A two-core lead leaves an air spring beside its seat and must be held clear of moving parts. Design the piece that holds it. Levels are in mm from the body seat; angles run from the air port, anticlockwise seen from the arm.

- It fits the 3 mm gap between a rubber pad (top at level 18.5, 103 mm across) and the cover's flange (underside at 21.5, 113 mm across).
- The cover's foot inside this gap is 93 mm across.
- Two 5.8 mm rivets fix it, 66.5 mm off axis at ±55°.
- A 13 mm port boss crosses at 0°.
- Hold the 4 mm lead 69 mm off axis, at level 28 and 124°, running tangentially. The lead must come out again with its connector on.
- A 114 mm steel ring begins at level 30.
- Road vibration, salt spray, -40 to 80 °C.
- 30,000 a year.

With its connector on, the lead can't be drawn out of a closed hole. I give the clip a 4.4 mm eye with a 3.2 mm slot on the body side, and the lead snaps in sideways.

The rest is a flat collar, 3 mm thick to fill the gap, with a 93.4 mm bore round the foot and a 17 mm opening for the port's boss. Two ears with 6.2 mm holes take the rivets.

From the collar an arm passes under the flange and up to the clip, a 14 × 8.5 mm frame tilted by 26°. A heel on the arm reaches down to level 13 beside the pad, which backs it up when the lead is pulled. The frame's sides are 1.2 mm thick and a 3 mm web closes its middle, so the frame has no thick lump to sink. A solid arm would be one: it is 6 mm wide, twice the collar's thickness, and would sink or hold voids. So the arm is cored like the frame, 3 mm deep from the same side, which leaves a 3 mm web and 1.2 mm sides. A 1.2 mm rib parts its two pockets where the arm steps up past the flange.

It is injection moulded in PA6-GF30, stiff enough for the overhanging clip and safe from salt.

The model, in CadQuery:

```python
"""Bracket. z is the level from the body seat. The air port lies at -Y, so CLIP_TURN, counted from +X, is the brief's angle less 90 degrees."""

import math

import cadquery as cq

DRAFT = 1
PAD_R = 51
PAD_TOP = 18.5
NOTCH_W = 17
FLANGE_R = 56.5
FLANGE_Z = 21.5
COLLAR_R = 54
EAR_AT, EAR_TURN, EAR_R, EAR_ROOT, EAR_HOLE = 66.5, 55, 5.8, 21, 6.2
CLIP_TURN, CLIP_AT, CLIP_Z, CLIP_TILT = 34, 66.5, 26.5, 26
CLIP_L, CLIP_H, CLIP_W, CLIP_WALL, CLIP_WEB, EYE_AT, HEEL_Z = 14, 8.5, 6, 1.2, 3, 3, 13
FOOT_R = 46.5
LEAD_D = 4
THROAT = 3.2


def polar(r, degrees):
    return r * math.cos(math.radians(degrees)), r * math.sin(math.radians(degrees))


EARS = [polar(EAR_AT, side * EAR_TURN - 90) for side in (-1, 1)]


def ears(less=0):
    """Both ears, each widening into the ring that carries it."""
    root = EAR_ROOT / 2 - less
    dx, tip_y = polar(EAR_R - less, 75)
    tip_x = EAR_AT + dx
    ear = (
        cq.Workplane("XY", origin=(0, 0, PAD_TOP))
        .moveTo(tip_x, tip_y)
        .lineTo(FOOT_R + 2, root)
        .lineTo(FOOT_R + 2, -root)
        .lineTo(tip_x, -tip_y)
        .threePointArc((EAR_AT + EAR_R - less, 0), (tip_x, tip_y))
        .close()
        .extrude(FLANGE_Z - PAD_TOP)
    )
    return [ear.rotate((0, 0, 0), (0, 0, 1), side * EAR_TURN - 90) for side in (-1, 1)]


# the clip is drawn before it is turned about the axis
along = (math.cos(math.radians(CLIP_TILT)), 0, math.sin(math.radians(CLIP_TILT)))
frame = cq.Plane(origin=(CLIP_AT, 0, CLIP_Z), xDir=along, normal=(0, -1, 0))
heel, inner = PAD_R + 1, CLIP_WALL / 2 - CLIP_L / 2

clip = cq.Workplane(frame).rect(CLIP_L, CLIP_H).extrude(CLIP_W / 2, both=True).edges("|Y").fillet(0.6)

# the frame's arm passes under the cover's flange and leans on the pad
toe = frame.toWorldCoords((EYE_AT - THROAT, -CLIP_H / 2))
shoulder = frame.toWorldCoords((inner, 1))
arm = (
    cq.Workplane("XZ")
    .polyline([
        (heel, HEEL_Z), (toe.x, toe.z), (shoulder.x, shoulder.z), (FLANGE_R + 0.5, shoulder.z - 1),
        (FLANGE_R + 0.5, FLANGE_Z - 0.4), (heel, FLANGE_Z - 0.4),
    ])
    .close()
    .extrude(CLIP_W / 2, both=True)
)

# the arm is cored like the frame, from the same side; a rib stands below its step
step = FLANGE_R + 0.5
rib_end = step + CLIP_WALL
slope = (toe.z - HEEL_Z) / (toe.x - heel)
for outline in (
    [(heel, HEEL_Z), (rib_end, HEEL_Z + slope * (rib_end - heel)), (rib_end, FLANGE_Z - 0.4), (heel, FLANGE_Z - 0.4)],
    [(step, HEEL_Z + slope * (step - heel)), (toe.x, toe.z), (shoulder.x, shoulder.z), (step, shoulder.z - 1)],
):
    core = (
        cq.Workplane("XZ", origin=(0, -CLIP_W / 2, 0))
        .polyline(outline)
        .close()
        .offset2D(-CLIP_WALL)
        .extrude(CLIP_WEB - CLIP_W, taper=DRAFT)
    )
    arm = arm.cut(core)

pocket = (
    cq.Workplane(cq.Plane(origin=(CLIP_AT, -CLIP_W / 2, CLIP_Z), xDir=along, normal=(0, 1, 0)))
    .placeSketch(cq.Sketch().rect(CLIP_L - 2 * CLIP_WALL, CLIP_H - 2 * CLIP_WALL).vertices().fillet(0.6))
    .extrude(CLIP_W - CLIP_WEB, taper=DRAFT)
)

# the lead snaps into its eye from below
eye = cq.Workplane(frame).center(EYE_AT, 0).circle(LEAD_D / 2 + 0.2).extrude(CLIP_W / 2, both=True)
throat = cq.Workplane(frame).center(EYE_AT, -CLIP_H / 2).rect(THROAT, CLIP_H).extrude(CLIP_W / 2, both=True)

clip = clip.union(arm).cut(pocket).cut(eye).cut(throat)

bracket = cq.Workplane("XY", origin=(0, 0, PAD_TOP)).circle(COLLAR_R).extrude(FLANGE_Z - PAD_TOP)
for ear in ears(0.4):
    bracket = bracket.union(ear)

plan = cq.Workplane("XY", origin=(0, 0, PAD_TOP))
bracket = (
    bracket
    .cut(plan.circle(FOOT_R + 0.2).extrude(FLANGE_Z - PAD_TOP))
    .cut(plan.pushPoints(EARS).circle(EAR_HOLE / 2).extrude(FLANGE_Z - PAD_TOP))
    .cut(plan.center(0, -COLLAR_R / 2).rect(NOTCH_W, COLLAR_R).extrude(FLANGE_Z - PAD_TOP))
    .union(clip.rotate((0, 0, 0), (0, 0, 1), CLIP_TURN))
)

result = bracket
```
